- Last wheel of a toy ball's gearbox. It turns the output shaft, and must let the shaft slip when a cat or a fall wrenches the ball, then grip again by itself.
- Shaft: steel, with a hexagon 2.2 mm across flats and a 3 mm shoulder behind it.
- Axial room: 2.7 mm, from the shoulder to a fixed boss.
- Driving pinion: PA6, 9 teeth, module 0.4, 20 degree pressure angle, shift +0.45, centre distance 7.4 mm.
- Holds 8.4 mN m at motor stall, both ways. Slips well before the teeth's limit of about 70 mN m.
- 360 rpm, greased, indoors.
- Cost matters: no added pieces for the slipping.
- 200,000 a year.

A separate clutch would need a spring and a plate, and there is only 2.7 mm of length. So the wheel is its own clutch. Two bars cross an opening of 3.9 mm radius, and vees in them grip the hexagon. When the shaft is wrenched, the bars bow apart and the hexagon clicks on to its next position.

Acetal is the material for this: it springs back well and runs on the PA6 pinion. Injection moulding forms teeth and bars at once.

The bars are 0.8 mm thick and the wheel 2.4 mm wide. The vees are 0.06 mm under the hexagon's size, so there is no rattle. I estimate slip at about 25 mN m, three times stall and a third of the teeth's limit; this must be tested.

The centre distance gives 28 teeth. Window corners are rounded 0.3 mm where the bars meet the rim, and a cone at the rear face leads the hexagon in.

CAD program (CadQuery, mm):

```python
"""Output gear. The overload clutch: two spring bars cross the wheel and grip the shaft's hexagon in their vees.
They yield to a bump and click over in a fall, at about 25 mN m: three times the stall torque, and a third of what the teeth bear.
z = 0 is the front face, towards the fixed boss; the rear face, at z = -2.4, sits on the shaft's shoulder."""

import math
import cadquery as cq

lead_in = 0.3
wall_round = 0.3
slip = 0.05
pressure_angle, shift, backlash = 20, 0.45, 0.06
stages = ((9, 34), (9, 34), (9, 28))  # pinion and wheel, from the motor on
modules = (0.3, 0.3, 0.4)
wheel_w = (1.5, 1.5, 2.4)
shaft_hex = 2.2
clutch_r, clutch_spring_t, clutch_preload = 3.9, 0.8, 0.03


def polar(radius, angle):
    return radius * math.cos(math.radians(angle)), radius * math.sin(math.radians(angle))


def tip_radius(module, teeth, profile_shift, addendum):
    return module * (teeth / 2 + profile_shift + addendum)


def gear_outline(module, teeth, profile_shift, addendum, thinning):
    pitch_r = module * teeth / 2
    base_r = pitch_r * math.cos(math.radians(pressure_angle))
    root_r, tip_r = pitch_r + module * (profile_shift - 1.25), tip_radius(module, teeth, profile_shift, addendum)
    thickness = module * (math.pi / 2 + 2 * profile_shift * math.tan(math.radians(pressure_angle))) - thinning

    def involute(radius):
        angle = math.acos(min(base_r / radius, 1))
        return math.tan(angle) - angle

    def half_tooth(radius):
        return math.degrees(thickness / 2 / pitch_r + involute(pitch_r) - involute(radius))

    flank = [base_r + (tip_r - base_r) * (k / 5) ** 2 for k in range(6)]
    pitch = 360 / teeth
    outline = cq.Workplane("XY").moveTo(*polar(base_r, -half_tooth(base_r)))
    for middle in (pitch * k for k in range(teeth)):
        rising = [polar(r, middle - half_tooth(r)) for r in flank]
        falling = [polar(r, middle + half_tooth(r)) for r in reversed(flank)]
        outline = (
            outline.spline(rising[1:], includeCurrent=True)
            .threePointArc(polar(tip_r, middle), falling[0])
            .spline(falling[1:], includeCurrent=True)
            .threePointArc(polar(root_r, middle + pitch / 2), polar(base_r, middle + pitch - half_tooth(base_r)))
        )
    return outline.close()


def wheel_outline(stage):
    return gear_outline(modules[stage], stages[stage][1], -shift, 1, backlash)


def hexagon(across_flats):
    corner_r = across_flats / 2 / math.cos(math.radians(30))
    return cq.Workplane("XY").polyline([polar(corner_r, 90 + 60 * k) for k in range(6)]).close()


grip = shaft_hex - 2 * clutch_preload
slot = grip * math.tan(math.radians(30))

windows = (
    cq.Workplane("XY")
    .circle(clutch_r)
    .extrude(-wheel_w[2])
    .cut(cq.Workplane("XY").rect(3 * clutch_r, slot + 2 * clutch_spring_t).extrude(-wheel_w[2]))
    .cut(hexagon(grip + 2 * clutch_spring_t).extrude(-wheel_w[2]))
    .edges("|Z")
    .fillet(wall_round)
)

gear = (
    wheel_outline(2)
    .extrude(-wheel_w[2])
    .cut(windows)
    .cut(cq.Workplane("XY").slot2D(2 * clutch_r, slot).extrude(-wheel_w[2]))
    .cut(hexagon(grip).extrude(-wheel_w[2]))
    .cut(
        cq.Workplane(
            obj=cq.Solid.makeCone(grip / 2 + lead_in, grip / 2 - slip, lead_in, pnt=cq.Vector(0, 0, -wheel_w[2]))
        )
    )
)

result = gear
```
